Final gear and output shaft of a micro servo, 0.16 N m at stall. Heights from the wheel's underside; angles from neutral.

- Driven 3:1 by a glass-filled nylon pinion: 7 teeth, module 0.4, shift 0.27, tip 3.82 mm, 5.7 mm away, up to 4.1 mm high
- Turns the sensor's 1.4 mm shaft without play: it reaches 4 mm up, its top 2 mm flattened to 1.05 mm, flat facing neutral
- Runs in a 5.09 mm bore in the cover, from 5.3 to 6.6 mm; the bore's rim, Ø6, takes end thrust at 5.3; roof at 5.5
- Stops at ±94 degrees on fixed faces at ±114 degrees, from radius 2.9 outward, 4.25 to 5.5 mm high
- Room radius 4.75 mm
- Carries arms on a 21-tooth, 4.9 mm spline ending at 9.9 mm, held by a 2 mm tapping screw that enters 4 mm
- 500,000 a year

One acetal moulding combines wheel, stop, journal and spline, so no joint between them can slip.

The 21 teeth have a 4.1 mm face. At stall one tooth's root sees 6 x 36 N x 0.48 mm / (4.1 x 0.70² mm³) = 52 MPa, against about 65 for acetal. PA6, at 45, would fail, and acetal also suits the nylon pinion. The local peak in the root is higher, so repeated stalls need a test.

The sensor's shaft is pressed into a D-shaped socket, 0.04 mm tight, which bears on the flat and leaves no play in the reading. A 5.6 mm collar takes thrust 0.1 mm below the bore's rim.

The lug spans 40 degrees, so its sides meet the stops at 94 degrees. It is stepped to pass the rim.

A ring cored 2.4 mm deep thins the heavy hub against sink marks. Three spokes across it carry the melt from the gates. The screw's 1.6 mm pilot is 4.8 mm deep.

The part in CadQuery (millimetres):

```python
"""Output gear."""

from math import acos, cos, pi, radians, sin, tan
import cadquery as cq

KEY_GRIP = 0.04
END_PLAY, FLOAT, SEAT_PLAY = 0.15, 0.1, 0.05  # gap between faces that pass each other, play along a shaft, play a side in a seat
BORE_CHAMFER = 0.1
TURRET_H = 10.8
ROOF_T = 1.1
ROOF_Z = TURRET_H - ROOF_T
BEARING_R, BEARING_H = 3, 0.2  # a ring under the roof lengthens the output's bearing
WHEEL_4 = (0.4, 21, 0, 9.02, 7.88)
PRESSURE_ANGLE, BACKLASH = 20, 0.02  # the play of the bores adds 0.04 to the backlash
FACE_1, FACE_2, FACE_3, FACE_4, WHEEL_GAP = 0.7, 0.95, 1.85, 4.1, 0.2
GEAR_1_Z = END_PLAY
GEAR_2_Z = GEAR_1_Z + FACE_1 + WHEEL_GAP
GEAR_3_Z = GEAR_2_Z + FACE_2 + WHEEL_GAP
OUTPUT_Z = GEAR_3_Z + FACE_3 + END_PLAY
GATES, GATE_R, WELL_D, WELL_H = 3, 2.1, 1.2, 0.25  # the gates' stubs stay in wells under each wheel
SHAFT_H, JOURNAL_D, SHAFT_EDGE = 14.1, 5, 0.35
SPLINE_D, SPLINE_ROOT_D, SPLINE_TEETH = 4.9, 4.55, 21  # micro servo spline 21T x 4.9
COLLAR_R, LUG_R, LUG_ANGLE = 2.8, 4.6, 40
CORING_R, CORING_H, SPOKE_T = (1.7, 2.6), 2.4, 0.9
HORN_PILOT_D, HORN_PILOT_H = 1.6, 4.8
POT_SHAFT_D, POT_FLAT, POT_FLAT_L, POT_KEY_H = 1.4, 1.05, 2, 4
KIT_SCREW_D = 2


def polar(r, angle):
    return r * cos(angle), r * sin(angle)


def tooth_outline(gear):
    """Involute teeth, radial below the base circle, with one tangent arc for each root; the first tooth points along +x."""
    module, teeth, shift, tip_d, foot_d = gear
    alpha, pitch_r, tip_r, foot_r = radians(PRESSURE_ANGLE), module * teeth / 2, tip_d / 2, foot_d / 2
    base_r = pitch_r * cos(alpha)
    thick = module * (pi / 2 + 2 * shift * tan(alpha)) - BACKLASH / 2
    radii = [foot_r + (tip_r - foot_r) * (k / 6) ** 1.5 for k in range(7)]
    rolls = [acos(min(base_r / r, 1)) for r in radii]
    flank = [(r, thick / (2 * pitch_r) + tan(alpha) - alpha - tan(a) + a) for r, a in zip(radii, rolls)]
    step, foot, tip = 2 * pi / teeth, flank[0][1], flank[-1][1]
    gap = step / 2 - foot
    root_r = foot_r * (cos(gap) - sin(gap) * tan((pi / 2 - gap - rolls[0]) / 2))
    outline = cq.Workplane("XY").moveTo(*polar(foot_r, -foot))
    for at in (k * step for k in range(teeth)):
        outline = (
            outline.spline([polar(r, at - half) for r, half in flank])
            .lineTo(*polar(tip_r, at + tip))
            .spline([polar(r, at + half) for r, half in flank[::-1]])
            .threePointArc(polar(root_r, at + step / 2), polar(foot_r, at + step - foot))
        )
    return outline.close()


def spline_outline(z):
    """Fine serrations with round crests and roots."""
    step, crest, root = 2 * pi / SPLINE_TEETH, SPLINE_D / 2, SPLINE_ROOT_D / 2
    middle = (crest + root) / 2
    outline = cq.Workplane("XY", origin=(0, 0, z)).moveTo(*polar(middle, -step / 4))
    for k in range(2 * SPLINE_TEETH):
        at = k * step / 2
        outline = outline.threePointArc(polar(root if k % 2 else crest, at), polar(middle, at + step / 4))
    return outline.close()


def lead_in(d, size=BORE_CHAMFER):
    """The chamfer at the mouth of a bore that rises from z = 0."""
    return cq.Workplane("XY").circle(d / 2 + size).extrude(2 * size, taper=45)


def gate_wells():
    return cq.Workplane("XY").polarArray(GATE_R, 0, 360, GATES).circle(WELL_D / 2)


def make_output_gear():
    collar, lug = ROOF_Z - BEARING_H - FLOAT - OUTPUT_Z, ROOF_Z - END_PLAY - OUTPUT_Z
    spline, top = TURRET_H - OUTPUT_Z, SHAFT_H - OUTPUT_Z
    gear = (
        tooth_outline(WHEEL_4)
        .extrude(FACE_4)
        .union(cq.Workplane("XY").circle(COLLAR_R).extrude(collar))  # takes the end thrust under the turret
        .union(cq.Workplane("XY").circle(JOURNAL_D / 2).extrude(spline))
        .union(spline_outline(spline).extrude(top - spline))
    )

    # lead-in for the horn
    edge = (
        cq.Workplane("XZ")
        .polyline([
            (SPLINE_D / 2 - SHAFT_EDGE, top),
            (SPLINE_D / 2 + SHAFT_EDGE, top - 2 * SHAFT_EDGE),
            (SPLINE_D / 2 + SHAFT_EDGE, top),
        ])
        .close()
        .revolve(360, (0, 0, 0), (0, 1, 0))
    )
    gear = gear.cut(edge)

    # stop lug, stepped to pass the bearing's ring
    step, low = BEARING_R + FLOAT, collar - SEAT_PLAY
    stop = (
        cq.Workplane("XZ")
        .polyline([(JOURNAL_D / 2, FACE_4), (LUG_R, FACE_4), (LUG_R, lug), (step, lug), (step, low), (JOURNAL_D / 2, low)])
        .close()
        .revolve(LUG_ANGLE, (0, 0, 0), (0, 1, 0))
        .rotate((0, 0, 0), (0, 0, 1), -LUG_ANGLE / 2)
    )
    gear = gear.union(stop)

    # cored from below, with a spoke over each gate
    spokes = cq.Workplane("XY").polarArray(GATE_R, 0, 360, GATES).rect(GATE_R, SPOKE_T).extrude(CORING_H)
    coring = cq.Workplane("XY").circle(CORING_R[1]).circle(CORING_R[0]).extrude(CORING_H).cut(spokes)
    gear = gear.cut(coring).cut(gate_wells().extrude(WELL_H))

    # press socket for the potentiometer's shaft
    socket = cq.Workplane("XY").circle((POT_SHAFT_D - KEY_GRIP) / 2).extrude(POT_KEY_H)
    gear = gear.cut(socket).cut(lead_in(POT_SHAFT_D - KEY_GRIP))

    # its key is tight on the whole flat, so the reading has no play
    key_h = POT_FLAT_L - END_PLAY
    key = cq.Workplane("XY", origin=(POT_FLAT - KEY_GRIP / 2, 0, POT_KEY_H - key_h)).box(
        POT_SHAFT_D, POT_SHAFT_D, key_h, centered=(True, True, False)
    )
    gear = gear.union(key)

    return (
        gear.faces(">Z")
        .workplane(origin=(0, 0, top))
        .cskHole(HORN_PILOT_D, KIT_SCREW_D, 90, depth=HORN_PILOT_H)
    )


result = make_output_gear()
```
